- Inner side wall of a motor case, which hangs by this wall from a rotary table's bearing support. Coolant surrounds the case.
- Datum: the tilt axis, at the support's outer face.
- Case inside: from 225.5 mm behind the axis to 92.5 mm in front, and from 141.5 mm below to 83.5 mm above, with a 36 mm bevel at the top front.
- Support: 40 mm thick, reaching 93 mm behind the axis. The swinging head starts 55 mm inward of the datum face.
- The case's rear wall carries a 154 mm wide cable plate, which reaches 22 mm inward of the datum face.
- Bearing: 150 mm outside, flush with the support. A 120 mm trunnion with a 126 mm snap ring turns in it and enters the case.
- Support threads: M6 at 72 mm either side, 38 mm above and 85 mm below; M5 for earth, 50 mm behind, 108 mm below; M3 for a switch, 8 mm either side, 85 mm below.
- Volume: 300 a year.

A flat wall on the support's face would leave the case too narrow for the cable plate. So the sheet lies flat on the support, turns inward 98 mm behind the axis, and runs on 40 mm further in. The step passes the support with 5 mm to spare and stays 15 mm from the swinging head. Two opposite right-angle bends make it from one sheet, and they also stiffen the wall that carries the case.

The large hole is 140 mm across. It clears the snap ring by 7 mm all round, yet covers the outer 5 mm of the bearing, so the outer ring can't work its way out.

Four 7 mm holes take the M6 screws that hold the case. A 6 mm hole serves the earth screw, and two 4.5 mm holes the switch.

The wall is 2.5 mm DC01, laser cut with all its holes and folded, so 300 a year need no press tool. Its edge follows the bevel for welding, and powder coat comes last. A spot 12 mm across round the earth hole, on the inside of the case, is masked and stays bare. Powder there could keep the earth screw's washer off the steel and leave the case without earth.

The model, in build123d:

```python
"""Left wall. The origin is the case's rear outer bottom corner: x runs inward, y to the front, z up.
The brief's datum, the tilt axis at the support's outer face, lies at (152, 228, 144)."""

from collections import namedtuple
from build123d import *

Holes = namedtuple("Holes", "plane points d depth kind sink", defaults=("drill", (0, 0)))
PITCH = {3: 0.5, 4: 0.7, 5: 0.8, 6: 1, 8: 1.25, 10: 1.5, 13.16: 1.337, 18: 1.5}
TAP_DRILL = {3: 2.5, 4: 3.3, 5: 4.2, 6: 5, 8: 6.8, 10: 8.5, 13.16: 11.8, 18: 16.5}
DOWN = (Align.CENTER, Align.CENTER, Align.MAX)


def top(z):
    return Plane.XY.offset(z)


CENTRE_HEIGHT = 150
SUPPORT_X = -108
SUPPORT_WIDTH = 40
GUIDE = (25, 14, 10)  # a guide block, half of it let into the base's underside; heights count from its foot, so the base starts at half its height
BASE_AT = Pos(0, 0, GUIDE[2] / 2)
SUPPORT_AT = BASE_AT * Plane((SUPPORT_X, 0, CENTRE_HEIGHT), x_dir=(0, -1, 0), z_dir=(-1, 0, 0)).location
SUPPORT_TAPS = Holes(top(SUPPORT_WIDTH), [(x, y) for x in (-72, 72) for y in (-85, 38)], 6, 12, "tap")
SUPPORT_EARTH = Holes(top(SUPPORT_WIDTH), [(50, -108)], 5, 11, "tap")
SWITCH_TAPS = Holes(top(SUPPORT_WIDTH), [(-8, -85), (8, -85)], 3, 10, "tap")


def spots(holes, at=Location(), lift=0):
    """Where a screw's head bears in each hole of a pattern."""
    return [at * holes.plane.location * Pos(u, v, lift - holes.sink[1]) for u, v in holes.points]


SHEET = 2.5
BEND_R = 2
FRAME = 5
MID = SHEET / 2
LEFT_AT, LEFT_W, LEFT_D, LEFT_H, LEFT_STEP, LEFT_NARROW, LEFT_CORNER = BASE_AT * Pos(-300, -228, 6), 192, 323, 230, 130, 152, 37
LEFT_HOOD = Plane.YZ, [(MID, 0), (MID, LEFT_H - MID), (LEFT_D - MID - LEFT_CORNER, LEFT_H - MID), (LEFT_D - MID, LEFT_H - MID - LEFT_CORNER), (LEFT_D - MID, 0)], LEFT_W
LEFT_WALL = top(SHEET), [(LEFT_W - MID, SHEET), (LEFT_W - MID, LEFT_STEP - MID), (LEFT_NARROW - MID, LEFT_STEP - MID), (LEFT_NARROW - MID, LEFT_D - SHEET)], LEFT_H - 2 * SHEET
LEFT_LID = Plane.ZY


def drill(*patterns):
    for h in patterns:
        with Locations(*spots(h, lift=h.sink[1])):
            Cylinder(h.d / 2, h.depth, align=DOWN, mode=Mode.SUBTRACT)
            if h.kind == "tap":
                Cylinder(TAP_DRILL[h.d] / 2, h.depth + 2 * PITCH[h.d], align=DOWN, mode=Mode.SUBTRACT)
            if h.sink[0]:
                Cylinder(h.sink[0] / 2, h.sink[1], align=DOWN, mode=Mode.SUBTRACT)


def fold(plane, line, length):
    with BuildSketch(plane) as section:
        with BuildLine():
            FilletPolyline(*line, radius=BEND_R + MID)
        trace(line_width=SHEET)
    extrude(section.sketch, length, dir=plane.z_dir)


def left_section(inset):
    """The left case seen from its lid, so far inside its skin."""
    with BuildSketch() as section:
        Polygon(*[(max(z, MID), y) for y, z in LEFT_HOOD[1]], align=None)
        offset(amount=MID - inset, kind=Kind.INTERSECTION)
        fillet(section.vertices().filter_by(lambda v: v.X > FRAME), max(BEND_R + SHEET - inset, BEND_R))
    return section.sketch


seat = Plane(LEFT_AT.inverse() * SUPPORT_AT).offset(SUPPORT_WIDTH + SHEET)
with BuildPart() as wall:
    fold(*LEFT_WALL)
    extrude(LEFT_LID * left_section(SHEET), LEFT_W, dir=(1, 0, 0), mode=Mode.INTERSECT)
    drill(Holes(seat, [(0, 0)], 140, SHEET), Holes(seat, SUPPORT_TAPS.points, 7, SHEET), Holes(seat, SUPPORT_EARTH.points, 6, SHEET), Holes(seat, SWITCH_TAPS.points, 4.5, SHEET))

result = wall.part
```
